A turbomolecular pump has a round vacuum casing whose two end flanges are separate pieces. This part is the wall between them.

- Each flange has a socket 286.1 mm in bore and 2 mm deep. The socket floors are 216 mm apart.
- The lower flange has a bore of 272 mm, and a stack of rings 271 mm across must slide through the wall from end to end.
- The joints to both flanges are permanent and helium-tight, with no crevice on the vacuum side.
- The wall carries 72 kN of axial pull from clamping the stack.
- If the rotor bursts, it passes up to 48 kN m of torque from one flange to the other.
- Inside: high vacuum, chlorine and hydrogen fluoride. Outside: room air.
- 400 a year.

The burst sets the wall, since air pressure alone stresses it by only about 2 MPa. I turn the shell in 304 stainless, 286 mm outside and 272 mm inside, so it is 7 mm thick and carries on the lower flange's bore.

Both ends are bevelled on the inside, 5.5 mm deep and 8 mm long. TIG welding from inside fills the bevels and leaves no gap open to the vacuum. The 1.5 mm lip left outside each bevel stands on the socket floor and locates the flange.

Counting only the 5.5 mm of weld, 48 kN m gives 48,000 / (2π x 0.1388² x 0.0055) = 72 MPa in shear, against about 120 MPa at yield. The clamping pull adds 15 MPa. Welding distorts a ring, so the bore is finished after it, with the welds cut flush. The program draws the bore at its final size, which leaves nothing to cut: for welding, the shell must be turned to 270 mm inside, 1 mm more on the wall, with the bevels carried on at the same slope to 6.5 mm deep and 9.5 mm long.

The part in build123d (millimetres):

```python
"""Casing shell."""

from build123d import *

INLET_Z = 346
SHELL_D = 286
RIM_Z = 120
FOOT_GAP = 1
FOOT_T = 13
SHELL_BORE = 272
SHELL_SOCKET = 2
WELD_BEVEL = (5.5, 8)
FOOT_Z = RIM_Z + FOOT_GAP
SHELL_Z, SHOULDER_Z = FOOT_Z + FOOT_T - SHELL_SOCKET, INLET_Z + SHELL_SOCKET
SHELL_H = SHOULDER_Z - SHELL_Z


def section(*corners, datum=0):
    """Half section of a round piece. A corner is (r, z), or (r, z, chamfer or fillet, size)."""
    with BuildSketch(Plane.XZ, mode=Mode.PRIVATE) as sketch:
        with BuildLine():
            Polyline([(r, z - datum) for r, z, *_ in corners], close=True)
        make_face()
        for r, z, blend, size in (corner for corner in corners if len(corner) > 2):
            blend(sketch.vertices().sort_by_distance((r, z - datum))[0], size)
    return sketch.sketch


def shell_section(stock=0):
    bore, (deep, long) = SHELL_BORE / 2, WELD_BEVEL
    run = long * (deep + stock) / deep
    return section((bore + deep, 0), (SHELL_D / 2, 0), (SHELL_D / 2, SHELL_H), (bore + deep, SHELL_H), (bore - stock, SHELL_H - run), (bore - stock, run))


with BuildPart() as shell:
    revolve(shell_section())

result = shell.part
```
